The adjusting screw of our dividers sticks out to one side, and its free end needs a stop that is also kind to the hand.

The screw is M3.5 × 0.6, of soft steel. Take the stop face as the datum: the finished screw ends 5.8 mm beyond it. The adjusting nut arrives from the other side with a flat back 8.2 mm across. The user may run it hard against the stop with 0.3 N m, and then turn it back. The stop must not turn or come off in either case, as the nut could then be lost.

It goes on last, after the nut, at a bench with hand tools and a small press. Indoor use, lightly oiled. 20,000 a year.

A ball has no corner to catch the hand. This one is 7 mm across, turned from free-cutting 11SMnPb30 bar and blackened.

It is cut to two flats, 5.4 mm apart and about 4.5 mm across. The inner flat meets the nut's back squarely.

The thread runs right through, so the ball can be screwed on until the screw's tip stands about 0.5 mm proud of the outer flat. Peening brings it down to a dome 0.4 mm high, which accounts for the 5.8 mm. A 90° countersink there, 4.1 mm wide and 0.3 mm deep, takes the metal when the tip is peened over. The spread end fills the cone and keeps the ball from unscrewing when the nut is run hard against it. Backing the nut off tends to turn the ball further on, not off, and there the ball's own loaded thread grips it harder than the nut's back can drag it. It needs no pin or adhesive, only a soft screw end and one stroke of the press.

The model, in CadQuery:

```python
"""End ball: z = 0 is its centre, the stop face is the flat at z = -2.7 and the countersink is at the +Z end."""

import cadquery as cq

THREAD_D = 3.5
BALL_D = 7
BALL_FLAT = 2.7  # from the centre to each flat
BALL_SINK = 0.3  # depth of the countersink that the screw's end fills
DOME_D = THREAD_D + 2 * BALL_SINK

result = (
    cq.Workplane("XY")
    .sphere(BALL_D / 2)
    .intersect(cq.Workplane("XY").box(2 * BALL_D, 2 * BALL_D, 2 * BALL_FLAT))
    .faces(">Z")
    .workplane()
    .cskHole(THREAD_D, DOME_D, 90)
)
```
